The right ear of a toy robot dog is a hollow, hanging shape with a touch sensor inside; this is its outward skin. Measure from a point level with the ear's upper tip, 4.5 mm behind it and 0.9 mm inward of it. The inner skin sets the outline: 86.5 mm long, up to 58 mm wide, with an edge that bows outward by 14 mm near mid length. The inner skin also carries the stalk to the head, centred 14 mm down and 4 mm forward, with walls that rise to the joint 5.9 mm fore and aft of that centre and 3.9 mm above and below it. A copper foil 0.2 mm thick lies on two 2.5 mm pegs, 33 and 51 mm down and 9 mm forward, which stand 3 mm above the foil's seat; that seat lies 13.5 mm outward. A child may pull this skin outward with 70 N at 42 mm down. Quantity is 30,000 a year.

If only the rim joined the two skins, a pull on this one would try to peel it off the stalk. So I carry the stalk's walls on as four webs, about 1.0 mm thick at the joint, two along the ear and two across. Welded to the inner skin's walls, they lead the 70 N, which makes 1.96 N·m at the stalk, straight into it.

The skin is ABS, 1.3 mm thick, moulded and then ultrasonically welded round its edge. The edge has no lip, and follows the bowed joint. Flat faces would make a weak and uneven weld, so a ridge 0.3 mm high and 0.6 mm wide at its foot runs along the middle of the edge and of the webs, and melts first against the inner skin's flat faces. It stands in stretches, 0.3 to 0.6 mm apart along the edge, and stops short of the way for the foil's lead through the lower web.

Two sockets come down to just above the foil's seat and leave its 0.2 mm thickness, and less than 0.1 mm more if all the melt stays in the joint, so closing the ear traps the foil without glue. Their bores are 2.75 mm wide and 4 mm deep, which clears the pegs. The feet of the webs are rounded by 0.5 mm where they meet the skin.

CAD program (build123d, mm):

```python
"""Ear outer right. The origin is the point that the brief measures from; the ear hangs toward -x, with its front toward -y and its outside toward +z."""

import math
from bisect import bisect
from collections import namedtuple
from functools import cache
from build123d import *

Form = namedtuple("Form", "axes tips parting rows full egg plain", defaults=[0, 0.15])
FADES = (0, 1, 1, 1, 3)
DRAFT = 0.6
SLOPE = math.tan(math.radians(DRAFT))
FOOT_R = 0.5
LIP_H = 1.2  # for half shells that meet in a lip; this skin has none
EAR = Form("xyz", (0, 86.5), ((5, 3.5), (22, 11.3), (43, 14.2), (65, 10), (81, 3.2)), ((5, -16, 6, 5.3, 5.5), (22, -25.5, 12, 6.3, 7), (43, -34, 15, 6.6, 7), (65, -41.5, 16.5, 6.6, 7), (81, -36.5, 6.5, 5.3, 6)), (3, 2.75))
EAR_WALL = 1.3  # an ear is two skins that are welded round its rim
ROOT_X, ROOT_Y, ROOT_L, ROOT_W, ROOT_WALL = 14, -4, 10, 14, 2.2  # the stalk under the ear
EAR_WEB_T, EAR_WEB_END, EAR_WEB_NOTCH = (1.5, 1), 26, (2.4, 7)  # the stalk's walls run on through the ear as welded webs, in the inner and the outer skin; the lead's notch
RIDGE_H, RIDGE_SUNK = 0.3, 0.1  # the ridges that melt in the weld are twice as wide at the foot as they are high; they start a little inside the skin
# Their stretches on the upper and the lower web across the ear, from and to y: they stop short of the rim, of the other webs and of the lead's notch.
WEB_RIDGES = (((-18, -10.6), (-9.2, 1.2), (2.6, 7.2)), ((-22, -10.6), (-9.2, -5.9), (-2.1, 1.2), (2.6, 9.5)))
FOIL_AT = (42, -9, 13.5)
FOIL_T = 0.2
FOIL_PEGS = (-9, 9)
PEG_D = 2.5
UP = (Align.CENTER, Align.CENTER, Align.MIN)


@cache
def fair(points):
    """The fair curve (a natural cubic spline) through points, as a function; it runs on straight beyond them."""
    xs, ys = zip(*points)
    steps, bends = [b - a for a, b in zip(xs, xs[1:])], [0.0] * len(xs)
    slopes = [(b - a) / h for a, b, h in zip(ys, ys[1:], steps)]
    for i in [*range(1, len(steps))] * 30:
        bends[i] = (6 * (slopes[i] - slopes[i - 1]) - steps[i - 1] * bends[i - 1] - steps[i] * bends[i + 1]) / (2 * (steps[i - 1] + steps[i]))

    def at(x):
        i = min(max(bisect(xs, x) - 1, 0), len(steps) - 1)
        h, d = steps[i], min(max(x - xs[i], 0), steps[i])
        first, third = slopes[i] - h * (2 * bends[i] + bends[i + 1]) / 6, (bends[i + 1] - bends[i]) / h
        return ys[i] + first * d + bends[i] * d**2 / 2 + third * d**3 / 6 + (first + bends[i] * d + third * d**2 / 2) * (x - xs[i] - d)

    return at


@cache
def rails(form):
    """Middle, half width, depths and rake along a body, before they fade toward its tips."""
    middle, half = sum(form.tips) / 2, (form.tips[1] - form.tips[0]) / 2
    rows = [(s, (low + high) / 2, (high - low) / 2, below, above, sum(rake)) for s, low, high, below, above, *rake in form.rows]
    return [fair(tuple((s, sizes[k] / (1 - ((s - middle) / half) ** 2) ** (fade / 2)) for s, *sizes in rows)) for k, fade in enumerate(FADES)]


def point(form, *sizes):
    """The point that lies so far along, across and deep in a body."""
    return Vector(*(sizes[form.axes.index(axis)] for axis in "xyz"))


def squared(angle, full, plain=0.15):
    """The point at an angle on an oval of half sizes 1."""
    c, s = math.cos(angle), math.sin(angle)
    reach = plain + (1 - plain) * (abs(c) ** full + abs(s) ** full) ** (-1 / full)
    return c * reach, s * reach


def spot(form, t, u, inset=0):
    """The point of a skin at t (0 to pi, from tip to tip) and u (round the section, from the parting), or inset under it."""
    if inset:
        d = 0.0005
        outward = (spot(form, t, u + d) - spot(form, t, u - d)).cross(spot(form, t + d, u) - spot(form, t - d, u)).normalized()
        return spot(form, t, u) - outward * (inset if form.axes in "xyzxy" else -inset)
    s = sum(form.tips) / 2 - (form.tips[1] - form.tips[0]) / 2 * math.cos(t)
    middle, half, below, above, rake = (rail(s) * math.sin(t) ** fade for rail, fade in zip(rails(form), FADES))
    c, d = squared(u, form.full[math.sin(u) > 0], form.plain)
    along, parting = s + rake * ((1 - c) ** 2 / 4 - 0.5), fair(form.parting)
    return point(form, along, middle + half * c, parting(along) * (1 - abs(d)) + parting(s) * abs(d) + (above if d > 0 else below) * (1 + form.egg * c) * d)


@cache
def skin(form, inset=0, start=-90, sections=28, points=36):
    """The body, lofted through its sections, or the room that lies inset under its skin; each section starts and ends at the angle start."""
    turns, along = [math.radians(start + 360 * k / points) for k in range(points)], point(form, 1, 0, 0)
    rings = [[spot(form, math.pi * (i + 0.5) / sections, u, inset) for u in turns] for i in range(sections)]
    for end in (0, -1):  # a small flat closes each tip
        level = sum(p.dot(along) for p in rings[end]) / points
        rings[end] = [p + along * (level - p.dot(along)) for p in rings[end]]
    return Solid.make_loft([Wire([Edge.make_spline(ring, periodic=True, parameters=list(range(points + 1)))]) for ring in rings])


def past(line, away, across):
    """All that lies on one side of a curve: its sheet is drawn out by across both ways, and swept by away."""
    curve = Edge.make_spline([p - across for p in line]) if len(line) > 2 else Edge.make_line(*(p - across for p in line))
    corners = [curve @ 1, curve @ 1 + away, curve @ 0 + away, curve @ 0]
    return Solid.extrude(Face(Wire([curve, *(Edge.make_line(a, b) for a, b in zip(corners, corners[1:]))])), across * 2)


def beyond(form, side, shift=0):
    """All that lies on one side (1 or -1) of a body's parting, and further than shift from it."""
    first, last, count = form.tips[0] - 40, form.tips[1] + 40, 40 * (len(form.parting) > 2) + 1
    places = [first + (last - first) * k / count for k in range(count + 1)]
    return past([point(form, s, 0, fair(form.parting)(s) + side * shift) for s in places], point(form, 0, 0, side * 150), point(form, 0, 150, 0))


def round_feet(room, *features, where=lambda edge: True):
    """What ribs and bosses leave of a room, rounded where they meet its wall and each other."""
    rest = room - features
    feet = new_edges(room, *features, combined=rest).filter_by(where)
    return Part([cell.fillet(FOOT_R, own) if (own := [edge for edge in cell.edges() if edge in feet]) else cell for cell in rest.solids()])


def half_shell(body, room, inside, form, side, short=LIP_H / 2):
    """The hollow half of a body on one side of its parting, with the bosses and ribs that stand inside it; it ends short of the parting if it is to have a lip."""
    with BuildPart() as void:
        add(room)
        add(beyond(form, -side, -short))
        if inside:
            add(inside, mode=Mode.SUBTRACT)
    with BuildPart() as shell:
        add(body)
        add(void.part, mode=Mode.SUBTRACT)
    return shell.part


def boss(d, length, mode=Mode.ADD, slope=SLOPE):
    """A round boss or well, d across at its tip, that grows by the draft."""
    Cone(d / 2, d / 2 + length * slope, length, align=UP, mode=mode)


def rib(width, height, length, mode=Mode.ADD, slope=SLOPE, flank=None):
    """A rib or pocket, width by height at its tip, that grows by the draft; its flanks may have a slope of their own."""
    grow, spread = length * slope, length * (flank or slope)
    Wedge(width, length, height, -spread, -grow, width + spread, height + grow, rotation=(90, 0, 0), align=(Align.CENTER, Align.MIN, Align.CENTER), mode=mode)


def pilot(d, depth, lead_in=0.3, slope=SLOPE):
    """A hole for a screw or peg, d across at its chamfered mouth, that narrows along +z by the draft."""
    Cone(d / 2, d / 2 - depth * slope, depth, align=UP, mode=Mode.SUBTRACT)
    Cone(d / 2 + lead_in, d / 2 - lead_in, 2 * lead_in, align=UP, mode=Mode.SUBTRACT)


def foil_pegs(z):
    return [Vector(FOIL_AT) + Vector(x, 0, z) for x in FOIL_PEGS]


def ear_room(side):
    """The room inside the outer (1) or inner (-1) skin, with the webs that tie the stalk to both skins."""
    thick, z, way = EAR_WEB_T[side > 0], 8.5 - 10.5 * side, (0, 0, side)
    with BuildPart() as webs:
        for s in (1, -1):
            with Locations(Plane((EAR_WEB_END / 2, ROOT_Y + s * (ROOT_W - ROOT_WALL) / 2, z), x_dir=(1, 0, 0), z_dir=way)):
                rib(EAR_WEB_END, thick - 0.2, 24)
            with Locations(Plane((ROOT_X + s * (ROOT_L - ROOT_WALL) / 2, ROOT_Y, z), x_dir=(1, 0, 0), z_dir=way)):
                rib(thick - 0.2, 50, 24)

    def is_foot(edge):
        """In the inner skin, the stalk's bore and the two small pockets at the upper end have no room for a round."""
        x, y, z = edge @ 0.5
        cramped = abs(x - ROOT_X) < (ROOT_L - ROOT_WALL) / 2 if abs(y - ROOT_Y) < (ROOT_W - ROOT_WALL) / 2 else x < ROOT_X - (ROOT_L - ROOT_WALL) / 2
        return side * (z - fair(EAR.parting)(x)) > -0.2 and (side > 0 or not cramped)

    with BuildPart() as room:
        add(round_feet((skin(EAR, EAR_WALL, -90 * side) & beyond(EAR, side, -0.3)).solid(), webs.part, where=is_foot))
        if side < 0:
            with Locations((ROOT_X + ROOT_L / 2 - 1, ROOT_Y, EAR_WEB_NOTCH[1])):
                rib(4, EAR_WEB_NOTCH[0], 10)
    return room.part


def ridge(feet):
    """A ridge that hangs from the joint, lofted along pairs of feet that lie a little inside the skin."""
    level = fair(EAR.parting)
    return Solid.make_loft([Wire.make_polygon([Vector(p.X, p.Y, level(p.X) + up) for p, up in ((a, RIDGE_SUNK), ((a + b) * 0.5, -RIDGE_H), (b, RIDGE_SUNK))]) for a, b in feet])


def weld_ridges():
    """The ridges along the middle of the rim and of the webs, in stretches that stop just short of each other."""
    half, ridges = RIDGE_H + RIDGE_SUNK, []
    for u in (0, math.pi):
        for k in range(6):
            turns = [math.pi / 6 * (k + 0.012 + 0.976 * n / 6) for n in range(7)]
            ridges.append(ridge([[spot(EAR, t, u, EAR_WALL / 2 + s * half) for s in (1, -1)] for t in turns]))
    lines = []
    for s, stretches in zip((-1, 1), WEB_RIDGES):
        x, y = ROOT_X + s * (ROOT_L - ROOT_WALL) / 2, ROOT_Y + s * (ROOT_W - ROOT_WALL) / 2
        lines += [(Vector(3.5, y, 0), Vector(EAR_WEB_END - 0.5, y, 0)), *((Vector(x, first, 0), Vector(x, last, 0)) for first, last in stretches)]
    for a, b in lines:
        aside = (b - a).cross(Vector(0, 0, 1)).normalized() * half
        places = [a + (b - a) * (n / 6) for n in range(7)]
        ridges.append(ridge([(p + aside, p - aside) for p in places]))
    return ridges


@cache
def make_ear_outer_left():
    with BuildPart() as sockets:
        with Locations(*foil_pegs(FOIL_T)):
            boss(PEG_D + 2.4, 10)
            pilot(PEG_D + 0.25, 4)
    with BuildPart() as ear:
        add(half_shell(skin(EAR), ear_room(1), sockets.part, EAR, 1, 0))
        add(weld_ridges())
    return ear.part


def at(place, *point):
    return [round(v, 2) for v in (place * Pos(*point)).position]


piece = make_ear_outer_left()

with BuildPart() as other:
    add(piece)
    mirror(about=Plane.YZ, mode=Mode.REPLACE)

result = other.part
```
